- Closes the pocket under the side of a roller deck, where its drive motor and cables lie, from outside and below.
- Heights are from the underside of the side beam's flange; distances out from the deck's centreline.
- Flange: four M4 threads, 522 mm out, 160 and 480 mm either side of the middle, screwed from below.
- Above: a trim bar with its underside 69 mm up and its face 570 mm out.
- The pocket's floor is to reach in to 438 mm.
- Gearbox on one side, at the middle: 70 mm wide, from 450 to 520 mm out, underside 13.5 mm up, adjustable by 2 mm.
- Lowered, the deck brings the flange 10 mm above the top edge of a fixed rim, 435 mm out. About 25 mm must stay free for a finger.
- Ends: boxes 1128 mm apart. The beam ends 558 mm from the middle.
- 160 a year; one part for both sides.

Face and floor in one sheet save a seam where dust and fingers would get in. I use 2 mm DC01, laser-cut, folded and powder-coated.

The face stands 565 mm out, 5 mm behind the trim bar, and ends 0.5 mm below it. The floor lies flat against the beam's flange, where four M4 screws hold it out of sight.

A flat floor would come down close above the rim. So from 472 mm inwards it slopes up by 19 mm to its edge at 438 mm, and the nearest point of the rim stays 24.9 mm away.

The slope comes close under the gearbox, so its edge has a notch 82 mm wide for the 70 mm case. Both skirts have it, as one part serves both sides.

Folded tabs, 14 mm deep, close the ends past the beam and stiffen the face. The overall length of 1124 mm leaves 2 mm to each box. The face also has a 30 x 3 mm slot.

CAD program (CadQuery, mm):

```python
"""Skirt, about the lower edge of its face: z = 0 is 2 mm below the underside of the beam's flange, y = 0 is 565 mm out, and +y points outwards.

BEAM_BOTTOM (the flange's underside) and COVER_Z (the trim bar's top) are heights above the underside of the lift's base, with the deck raised.
"""

import math

import cadquery as cq

CLEAR = {3: 3.4, 4: 4.5, 5: 5.5, 6: 6.6, 8: 9}
BEAM_BOTTOM = 304
COVER_Z = 381
SEAM = 0.5
TRIM_H = 8
SKIRT_FACE, SKIRT_HALF, SKIRT_T, SKIRT_TAB, POCKET_Y = 565, 562, 2, 14, 438
SKIRT_Z = BEAM_BOTTOM - SKIRT_T
SKIRT_SLOT, SKIRT_SLOT_AT = (30, 3), (410, 33)
SKIRT_SCREW_XS, SKIRT_SCREW_Y = (-480, -160, 160, 480), 522
SKIRT_KINK, SKIRT_RISE, SKIRT_NOTCH = 472, 19, (82, 26)  # lowered, the floor leaves 25 for a finger on the rim

h, top, bend = SKIRT_T / 2, COVER_Z - TRIM_H - SEAM - SKIRT_Z, 2 * SKIRT_T
edge, kink = (POCKET_Y - SKIRT_FACE, h + SKIRT_RISE), (SKIRT_KINK - SKIRT_FACE, h)

# face, floor and sloping rim
slope = math.atan2(SKIRT_RISE, SKIRT_KINK - POCKET_Y)
dy, dz = h * math.sin(slope), h * math.cos(slope)
miter = h * math.tan(slope / 2)
skirt = (
    cq.Workplane("YZ")
    .polyline(
        [
            (edge[0] - dy, edge[1] - dz),
            (kink[0] - miter, 0),
            (0, 0),
            (0, top),
            (-SKIRT_T, top),
            (-SKIRT_T, SKIRT_T),
            (kink[0] + miter, SKIRT_T),
            (edge[0] + dy, edge[1] + dz),
        ]
    )
    .close()
    .extrude(SKIRT_HALF - bend, both=True)
)
# inside of the bends, then outside
skirt = skirt.edges("|X").filter(lambda e: abs(e.Center().z - SKIRT_T) < 0.01).fillet(SKIRT_T)
skirt = skirt.edges("|X").filter(lambda e: abs(e.Center().z) < 0.01).fillet(bend)

# round the roller gearbox
notch = cq.Workplane(
    cq.Plane(origin=(0, *edge), xDir=(1, 0, 0), normal=(0, SKIRT_RISE, SKIRT_KINK - POCKET_Y))
).box(SKIRT_NOTCH[0], 2 * SKIRT_NOTCH[1], 2 * SKIRT_T)
skirt = skirt.cut(notch)

# tabs folded back at both ends of the face
tabs = (
    cq.Workplane("XY", origin=(0, -SKIRT_TAB, bend))
    .box(2 * SKIRT_HALF, SKIRT_TAB, top - bend, centered=(True, False, False))
    .edges("|Z and >Y")
    .fillet(bend)
)
inside = (
    cq.Workplane("XY", origin=(0, -SKIRT_TAB, bend))
    .box(2 * (SKIRT_HALF - SKIRT_T), SKIRT_TAB - SKIRT_T, top - bend, centered=(True, False, False))
    .edges("|Z and >Y")
    .fillet(SKIRT_T)
)
skirt = skirt.union(tabs.cut(inside))

slot = cq.Workplane("XZ").pushPoints([SKIRT_SLOT_AT]).slot2D(*SKIRT_SLOT).extrude(SKIRT_T)
screws = (
    cq.Workplane("XY")
    .pushPoints([(x, SKIRT_SCREW_Y - SKIRT_FACE) for x in SKIRT_SCREW_XS])
    .circle(CLEAR[4] / 2)
    .extrude(SKIRT_T)
)
result = skirt.cut(slot).cut(screws)
```
